Solder drops fall on the table drive of a soldering robot. A fixed cover has to keep them off the rails and belt while the carriage runs beneath it.

Requirements, in mm, from the module's middle and the plane of its end blocks' tops:

- It rests on two end blocks, each 22 long, with 497 between their inner faces. M3 threads lie at ±259.5 along and ±48 across.
- The carriage's top passes 1.5 below the plane. Two channels through it, 15 wide and centred at ±38, are free to 8.5 below the plane.
- The carriage's arms pass at ±62, and the table 4.5 above the plane.
- A hand may lean on mid-span with 100 N. The cover must not touch the carriage.
- 200 a year.

Stiffness decides this part. A flat aluminium sheet of 120 × 2.5 mm over 497 mm would bend 24 mm under 100 N, and only 1.5 mm is free. The two channels in the carriage are the only place for depth, so I put a keel of 12 × 7 mm in each. With both keels the sag is about 1.3 mm: it holds, with little to spare.

The section is constant, so it is extruded and sawn to 541 mm, which covers both end blocks. The keels are milled away at the ends, so that the cover lies flat on the blocks. Four M3 screws are countersunk, since the table passes just 2 mm above the cover's face.

The top has 28 cross grooves, 6 wide and 1 deep. The sag above allows for them.

The part in CadQuery (millimetres):

```python
"""Y cover."""

import cadquery as cq

SIDES = (-1, 1)
CLEAR = {2: 2.4, 3: 3.4, 4: 4.5, 5: 5.5, 8: 9}
END_L = 22
MODULE_W = 120
MODULE_FRONT = 17
MODULE_REAR = 558
BED_L = MODULE_REAR - MODULE_FRONT - 2 * END_L
Y_COVER_T, Y_COVER_SCREW = 2.5, 48
KEEL_Y, KEEL_W, KEEL_H, KEEL_L = (-38, 38), 12, 7, BED_L - 2  # two keels under the cover; 100 N in its middle bend it 1.3 of its 1.5 over the carriage
RIB_PITCH, RIB_GAP, RIB_DEPTH, RIBS = 16, 6, 1, 28


def mirrored(half):
    """The corners of an outline from those of its right half."""
    return half + [(-x, y) for x, y in reversed(half)]


KEEL_SIDES = (KEEL_Y[1] - KEEL_W / 2, KEEL_Y[1] + KEEL_W / 2)
Y_COVER_SECTION = mirrored([(KEEL_SIDES[0], 0), (KEEL_SIDES[0], -KEEL_H), (KEEL_SIDES[1], -KEEL_H), (KEEL_SIDES[1], 0), (MODULE_W / 2, 0), (MODULE_W / 2, Y_COVER_T)])

cover = (
    cq.Workplane("YZ", origin=(-BED_L / 2 - END_L, 0, 0))
    .polyline(Y_COVER_SECTION)
    .close()
    .extrude(BED_L + 2 * END_L)
    .edges("|X").edges("not <Z").fillet(0.5)
    .edges("|X").edges("<Z").fillet(1)
)

for s in SIDES:  # the ends lie flat on the end blocks
    cover = cover.cut(
        cq.Workplane("XY")
        .box(BED_L, MODULE_W, KEEL_H, centered=(True, True, False))
        .translate((s * (KEEL_L + BED_L) / 2, 0, -KEEL_H))
    )

# For ISO 10642 heads.
cover = (
    cover.faces(">Z").workplane(origin=(0, 0, 0))
    .rect(BED_L + END_L, 2 * Y_COVER_SCREW, forConstruction=True)
    .vertices()
    .cskHole(CLEAR[3], 2.24 * 3, 90)
)

cover = (
    cover.faces(">Z").workplane(origin=(0, 0, 0))
    .rarray(RIB_PITCH, 1, RIBS, 1)
    .rect(RIB_GAP, MODULE_W)
    .cutBlind(-RIB_DEPTH)
)

result = cover
```
